A fitter clamps a slit steering socket with an M8 bolt and can't reach behind it to hold a nut. The thread must therefore stay on the socket.

- Seat: a flat of weldable boron steel, 14.6 mm wide, with a 10.5 mm hole on the bolt's axis.
- The wall is 2.45 mm thick. Directly behind it lies the clamped shaft, which this piece may not touch.
- The bolt enters from the far side and pulls the nut onto its seat. Tightening torque is 25 N m.
- The socket is painted after the nut is on.

Yearly need: 20,000.

The bolt's pull seats the nut, so its joint mainly has to resist turning. A projection weld does that in one stroke. The ring is 12.6 mm across and 0.5 mm high, and at 25 N m carries 25,000 / 6.3 = 4 kN round its length.

Low-carbon C10C suits both cold heading and welding. The 14.5 mm foot just fits the flat, and the body above it is 13 mm across.

A 10.3 mm pilot centres the nut in the hole and lengthens the thread to 7.2 mm. It starts 1.2 mm long and sinks to 1.7 mm as the ring melts, which leaves 0.75 mm to the shaft side of the wall.

The model, in OpenSCAD:

```openscad
// Weld nut. z = 0 on the socket's flat, where it stands on its projection.

$fn = 96;

M8 = 8;
BOSS_D = 13;
BOSS_H = 6;
BOSS_FOOT_D = 14.5;
BOSS_FOOT_H = 1.2;
PILOT_D = 10.3;
PILOT_L = 1.2;
// ring projection for the weld
RIDGE_D = 12.6;
RIDGE_H = 0.5;
RIDGE_LAND = 0.4;

function xy(p) = [p[0], p[1]];
function unit(v) = v / norm(v);

// Points of the arc of radius r that rounds corner p between its neighbours a and b.
function fillet(a, p, b, r) =
    let (
        u = unit(a - p),
        v = unit(b - p),
        half = acos(u * v) / 2,
        centre = p + unit(u + v) * r / sin(half),
        start = p + u * r / tan(half) - centre,
        from = atan2(start[1], start[0]),
        sweep = (180 - 2 * half) * sign(cross(p - a, b - p)),
        steps = ceil($fn * abs(sweep) / 360)
    )
    [for (i = [0 : steps]) centre + r * [cos(from + sweep * i / steps), sin(from + sweep * i / steps)]];

// A polygon; a point's third number is the radius of its corner.
module outline(points) {
    n = len(points);
    polygon([
        for (i = [0 : n - 1])
            let (p = points[i])
            each len(p) == 3
                ? fillet(xy(points[(i + n - 1) % n]), xy(p), xy(points[(i + 1) % n]), p[2])
                : [p]
    ]);
}

RIDGE_IN = (RIDGE_D - RIDGE_LAND) / 2;
RIDGE_OUT = (RIDGE_D + RIDGE_LAND) / 2;
NUT_SIDE = [
    [PILOT_D / 2, -PILOT_L],
    [PILOT_D / 2, RIDGE_H],
    [RIDGE_IN - RIDGE_H, RIDGE_H],
    [RIDGE_IN, 0],
    [RIDGE_OUT, 0],
    [RIDGE_OUT + RIDGE_H, RIDGE_H],
    [BOSS_FOOT_D / 2, RIDGE_H],
    [BOSS_FOOT_D / 2, RIDGE_H + BOSS_FOOT_H, 0.8],
    [BOSS_D / 2, RIDGE_H + 2 * BOSS_FOOT_H, 1],
    [BOSS_D / 2, BOSS_H, 1.2]
];

rotate_extrude()
    outline([[M8 / 2, -PILOT_L], each NUT_SIDE, [M8 / 2, BOSS_H]]);
```
